Carries the pivots and the gear motor that raise a mower's cutting deck.

- Datum: the upper pivot axis at the middle of the mower, x forward, z up, in mm.
- Lower pivot at z = -35. Both run in plastic bushes, 12.5 outside, with 2 mm flanges. The links' inner faces are at y = ±43.7.
- Motor between the links: output at x 27.0, z 32.2, pointing right. Its shaft stands 13.5 out of its face and must reach y = -52.7. A collar round the shaft, 8.6 across, stands 2 out of the face. Four M3 holes lie at -9 and +24 along x, ±9 in z from the output.
- Floor: plastic bosses at z = -51, at (-16, ±29) and (20, ±8), for 4.2 mm screws.
- Loads: the deck hits a root; about 820 N backward on the lower pivot and 640 N forward on the upper. At motor stall the gears push on each other with 300 N.
- Room: x -35 to 61, above z = -12 to 90; z up to 50.
- Damp. 10,000 a year.

The gears only run well if the distance from pivot to motor stays at 42 mm. Both therefore belong in one sheet, pierced by one tool. A U of 2.28 mm DC01 steel does this: its two cheeks hold the bushes, and its floor is screwed down.

The cheeks are 83 mm apart outside, which leaves room for the bush flanges before the links. The motor lies against the inside of the right cheek, so its shaft passes through to the gears.

The root's 820 N is shared by two bushes, and 410 / (12.5 x 2.28) = 14 MPa on the hole's edge is little. Thickness is there for stiffness. Each cheek rises in one broad piece from the floor to the motor, without a narrow neck.

A progressive die suits the volume. The inside bend radius equals the thickness, and zinc protects the steel.

The part in FreeCAD (millimetres):

```python
"""Lift bracket, drawn in the mower's place: the brief's datum, the upper pivot axis, lies at x = 135, z = 216."""

import math
import FreeCAD as App
import Part
from FreeCAD import Vector

SIDES = (1, -1)  # left, right
CLEAR = 4.6
CUTTER_X = 243
LINK = 108
PIVOT_X, LOWER_Z, UPPER_Z = CUTTER_X - LINK, 181, 216
BUSH_D = 12.5
BRACKET_T, BRACKET_HALF, BRACKET_LOW, BRACKET_X = 2.28, 41.5, 165, (112, 164)
BRACKET_SCREWS = [(x, side * y) for x, y in ((119, 29), (155, 8)) for side in SIDES]
MODULE = 1
PINION_TEETH = 14
SECTOR_TEETH = 70
MESH_ANGLE = 50
GEARBOX_HOLES = [(x, z) for x in (-9, 24) for z in (-9, 9)]


def polar(r, angle):
    return r * math.cos(math.radians(angle)), r * math.sin(math.radians(angle))


def corners(points):
    return zip([points[-1], *points[:-1]], points, [*points[1:], points[0]])


def half_turn(a, p, b):
    return (p - a).getAngle(b - p) / 2


def outline(points):
    """A closed wire of lines and corner arcs."""
    bends = []
    for (a, _), (p, r), (b, _) in corners(points):
        half = half_turn(a, p, b)
        back, ahead = (a - p).normalize(), (b - p).normalize()
        middle = p + (back + ahead).normalize() * (r / math.cos(half) - r) if r else None
        bends.append((p + back * (r * math.tan(half)), middle, p + ahead * (r * math.tan(half))))
    edges = []
    for _, (start, middle, end), following in corners(bends):
        if middle is not None:
            edges.append(Part.Arc(start, middle, end).toShape())
        edges.append(Part.makeLine(end, following[0]))
    return Part.Wire(edges)


def across(points, half=300):
    """An outline in x and z, run through from side to side."""
    wire = outline([(Vector(x, -half, z), r) for x, z, r in points])
    return Part.Face(wire).extrude(Vector(0, 2 * half, 0))


def bent_strip(section, x0, x1):
    wire = outline([(Vector(x0, y, z), r) for y, z, r in section])
    return Part.Face(wire).extrude(Vector(x1 - x0, 0, 0))


PINION_X, PINION_Z = (a + b for a, b in zip((PIVOT_X, UPPER_Z), polar(MODULE * (PINION_TEETH + SECTOR_TEETH) / 2, MESH_ANGLE)))
CHEEK = [
    (BRACKET_X[0], BRACKET_LOW, 0),
    (BRACKET_X[1], BRACKET_LOW, 0),
    (BRACKET_X[1], 205, 10),
    (PINION_X + 33, 230, 6),
    (PINION_X + 33, PINION_Z + 16, 5),
    (PINION_X - 18, PINION_Z + 16, 5),
    (BRACKET_X[0], UPPER_Z + 8, 10),
]
CHEEK_HOLES = [
    (PIVOT_X, LOWER_Z, BUSH_D),
    (PIVOT_X, UPPER_Z, BUSH_D),
    (PINION_X, PINION_Z, 9),
    *[(PINION_X + x, PINION_Z + z, 3.4) for x, z in GEARBOX_HOLES],
]

out, t = BRACKET_HALF, BRACKET_T
part = bent_strip([
    (-out, 280, 0),
    (-out, BRACKET_LOW, 2 * t),
    (out, BRACKET_LOW, 2 * t),
    (out, 280, 0),
    (out - t, 280, 0),
    (out - t, BRACKET_LOW + t, t),
    (t - out, BRACKET_LOW + t, t),
    (t - out, 280, 0),
], 100, 210)
part = part.common(across(CHEEK))

holes = [Part.makeCylinder(d / 2, 100, Vector(x, -50, z), Vector(0, 1, 0)) for x, z, d in CHEEK_HOLES]
holes += [Part.makeCylinder(CLEAR / 2, t + 2, Vector(x, y, BRACKET_LOW - 1)) for x, y in BRACKET_SCREWS]

result = part.cut(holes)
Part.show(result)
```
